Opposite its servo, the shoulder of a small robot arm turns on a pin, and this part carries that pin on the shoulder bracket. Take the bracket's flat side and the joint's axis as datum. The side has a reamed 8 mm bore on the axis and M2.5 threads 14 mm above and 41 mm below it, each pair 10 mm apart. It extends 17 mm above the axis and 49 mm below. The pin is a shoulder screw, 6 mm in diameter over 7 mm, with 5 mm of M4 thread. It runs in a bearing within a 20 mm disc, whose near face turns 10 mm off the bracket; the pin's head seats 14 mm off the bracket. The radial load is about 40 N in use, and 120 N if the base drive stalls against the arm. Plan for 400 pieces a year, used indoors.

Position matters more here than strength: even 120 N is a light load, but the pin must line up with the servo across the joint. So a 7.98 mm pilot, 2 mm long, enters the bracket's bore and sets the axis, and the four screws only clamp.

The piece is milled from aluminium 6061-T6 flat bar. Seat and pilot are cut last, after the bulk is gone.

The body is 9 mm high, with a 10 mm collar of 0.5 mm on top. That leaves 1 mm between body and turning disc, and 0.5 mm at the collar. A 6 mm socket, 2.5 mm deep, holds the pin's shoulder, so side load goes into the socket and not into the M4 thread below it.

The screws sit in ears 2.5 mm thick beyond the body's ends. Their heads end 5 mm off the bracket, well under the disc's level.

The part in build123d (millimetres):

```python
"""Idler pedestal. The origin is on the joint's axis, at the bracket's side; z points away from the bracket, and x down."""

import math
from collections import namedtuple
from build123d import *

Holes = namedtuple("Holes", "at way d depth kind", defaults=["plain"])  # kind: plain, flat, sunk, ream, blind ream, tap, blind tap
UP = (0, 0, 1)
DOWN = (0, 0, -1)
PITCH = {2.5: 0.45, 3: 0.5, 4: 0.7, 5: 0.8}
CLEAR = {2.5: 2.7, 3: 3.4, 4: 4.5, 5: 5.5}
SINK = {3.4: 6.8, 4.5: 9}  # countersinks for ISO 10642 heads, by clearance hole
RUN_OUT = 4  # pitches of core hole under a blind thread
REAM_STOCK, REAM_RUN_OUT = 0.2, 0.5  # what the drill leaves for a reamer, and how far it runs ahead in a blind hole
SEAT_LEAD = 0.3
BASED = (Align.CENTER, Align.CENTER, Align.MIN)


def both(values):
    return [sign * v for v in values for sign in (-1, 1)]


def at_z(points, z):
    return [(p[0], p[1], z) for p in points]


REAR_SOCKET_D = 6
REAR_SOCKET = 2.5
RACE_SLIP = 0.02
PEDESTAL_W, PEDESTAL_H, PEDESTAL_BODY, PEDESTAL_EARS, PEDESTAL_EAR_T, PEDESTAL_CORNER = 20, 9, (-11, 34), (-17, 45), 2.5, 3
PEDESTAL_SCREWS = [(x, y) for x in (-14, 41) for y in both([5])]
COLLAR_D, COLLAR_H = 10, 0.5
PEDESTAL_PILOT_D, PEDESTAL_PILOT_H = 8, 2
PEDESTAL_HOLES = Holes(at_z(PEDESTAL_SCREWS, PEDESTAL_EAR_T), DOWN, CLEAR[2.5], PEDESTAL_EAR_T)
PEDESTAL_SOCKET = Holes([(0, 0, PEDESTAL_H + COLLAR_H)], DOWN, REAR_SOCKET_D, REAR_SOCKET, "flat")
PEDESTAL_PIN_HOLE = Holes([(0, 0, PEDESTAL_H + COLLAR_H - REAR_SOCKET)], DOWN, 4, PEDESTAL_H + COLLAR_H - REAR_SOCKET + PEDESTAL_PILOT_H, "tap")


def mouth(point, way):
    """A place whose z points along way."""
    return Plane(origin=point, z_dir=way).location


def bore(*groups):
    """Cuts groups of holes into the piece that is being built."""
    for holes in groups:
        with Locations(*[mouth(p, holes.way) for p in holes.at]):
            Cylinder(holes.d / 2, holes.depth, align=BASED, mode=Mode.SUBTRACT)
            if holes.kind == "sunk":
                Cone(SINK[holes.d] / 2, holes.d / 2, (SINK[holes.d] - holes.d) / 2, align=BASED, mode=Mode.SUBTRACT)
            if holes.kind == "blind tap":
                Cylinder((holes.d - PITCH[holes.d]) / 2, holes.depth + RUN_OUT * PITCH[holes.d], align=BASED, mode=Mode.SUBTRACT)
            if holes.kind == "blind ream":
                Cylinder(round(holes.d - REAM_STOCK, 1) / 2, holes.depth + REAM_RUN_OUT, align=BASED, mode=Mode.SUBTRACT)


def disc(d, z0, z1, mode=Mode.ADD):
    with Locations((0, 0, z0)):
        Cylinder(d / 2, z1 - z0, align=BASED, mode=mode)


def outline(corners, plane=Plane.XY):
    """A face through corners (u, v) or (u, v, radius), on a plane."""
    with BuildSketch() as sketch:
        with BuildLine():
            Polyline(*[c[:2] for c in corners], close=True)
        make_face()
        for u, v, radius in (c for c in corners if len(c) == 3):
            fillet(sketch.vertices().sort_by_distance((u, v, 0))[0], radius)
    return plane * sketch.sketch


def window(us, vs, radius, plane=Plane.XY):
    return outline([(us[0], vs[0], radius), (us[1], vs[0], radius), (us[1], vs[1], radius), (us[0], vs[1], radius)], plane)


def turned(section):
    """Revolves a section of (radius, z) corners."""
    revolve(outline(section, Plane.XZ), Axis.Z)


def nose(d, tip, root):
    """The corners of a pilot or journal, from its chamfered tip to its root."""
    return [(d / 2 - SEAT_LEAD, tip), (d / 2, tip + math.copysign(SEAT_LEAD, root - tip)), (d / 2, root)]


with BuildPart() as pedestal:
    extrude(window(PEDESTAL_EARS, both([PEDESTAL_W / 2]), PEDESTAL_CORNER), PEDESTAL_EAR_T, dir=UP)
    extrude(window(PEDESTAL_BODY, both([PEDESTAL_W / 2]), PEDESTAL_CORNER), PEDESTAL_H, dir=UP)
    disc(COLLAR_D, PEDESTAL_H, PEDESTAL_H + COLLAR_H)
    turned([(0, -PEDESTAL_PILOT_H), *nose(PEDESTAL_PILOT_D - RACE_SLIP, -PEDESTAL_PILOT_H, 0), (0, 0)])
    bore(PEDESTAL_HOLES, PEDESTAL_SOCKET, PEDESTAL_PIN_HOLE)

result = pedestal.part
```
